At each end of a servo motor's stator the coil ends lie in two planes, and coils of different phases, fed from 480 V, must not touch there. Measured from the core's face, the first plane ends at 14.5 mm and fills radii 39 to 42.8 mm, with twelve coil sides that bend out to there from radius 29.8 mm, under the second plane's end turns and clear of its sides; the second begins at 15.5 mm and fills radii 29.8 to 38.4 mm. Twelve straight coil sides of the second plane pass through the gap, at 22.5 degrees either side of six centres spaced 60 degrees. Each lies within a slot outline that is 3.4 mm wide at radius 26 mm, widens to 5.9 mm at radius 35.5 mm and ends round at radius 38.4 mm. These coils are wound from the bore side after the separator is in place. The 48.6 mm rotor must pass through later, the housing bore is 88 mm at its narrower end, and the winding may reach 130 °C. Quantity: 6,000 a year.

The gap between the planes is 1 mm and flat, so a flat ring of 0.35 mm polyester film does the job and leaves 0.65 mm for uneven wire and resin. It is die-cut in one stroke and needs no forming.

Its outside, 85.6 mm, matches the outer edge of the first plane. Its 59.6 mm bore matches the inner edge of the second and lets the rotor through with 5.5 mm to spare all round.

The twelve coil sides are wound after the ring is fitted, so closed holes would not work. Each passage is a notch open to the bore, cut to the slot's own outline, and the wires are laid in from inside. Outside the notches a continuous rim of 4.4 mm holds the ring together and lies over the first plane's coil ends.

CAD program (CadQuery, mm):

```python
"""Phase ring. Lies between the two planes of end turns; the sides of the second plane's coils pass through its notches.

z = 0 is the face that lies on the first plane, 14.5 mm from the core's face; z points away from the core.
BENT_END is the first plane, LONG_END the second.
"""

from math import cos, radians, sin, tan
import cadquery as cq

SLOTS, COILS, COIL_SPAN = 24, 12, 45
SLOT_HALF = 180 / SLOTS
TOOTH_W = 3.4
SLOT_TOP = 26
SLOT_CENTRE = 35.5
SLOT_R = SLOT_CENTRE * sin(radians(SLOT_HALF)) - TOOTH_W / 2
LINER_CUFF = 3.5
PAPER_T = 0.35
LONG_END = (29.8, 38.4, 15.5, 21)  # end turns: inner and outer radius, near and far side from the core
BENT_END = (39, 42.8, LINER_CUFF, 14.5)


def slot_width(y):
    """Half the width of a slot between parallel teeth."""
    return y * tan(radians(SLOT_HALF)) - TOOTH_W / 2 / cos(radians(SLOT_HALF))


def slot_outline(top):
    r = SLOT_R
    x, y = r * cos(radians(SLOT_HALF)), SLOT_CENTRE - r * sin(radians(SLOT_HALF))
    return (
        cq.Workplane("XY")
        .moveTo(x, y)
        .lineTo(slot_width(top), top)
        .lineTo(-slot_width(top), top)
        .lineTo(-x, y)
        .threePointArc((0, SLOT_CENTRE + r), (x, y))
        .close()
    )


slot = slot_outline(SLOT_TOP).extrude(PAPER_T)
ring = cq.Workplane("XY").circle(BENT_END[1]).circle(LONG_END[0]).extrude(PAPER_T)
for side in (-1, 1):
    for i in range(COILS // 2):
        angle = side * COIL_SPAN / 2 + i * 360 / (COILS // 2)
        ring = ring.cut(slot.rotate((0, 0, 0), (0, 0, 1), angle))

result = ring
```
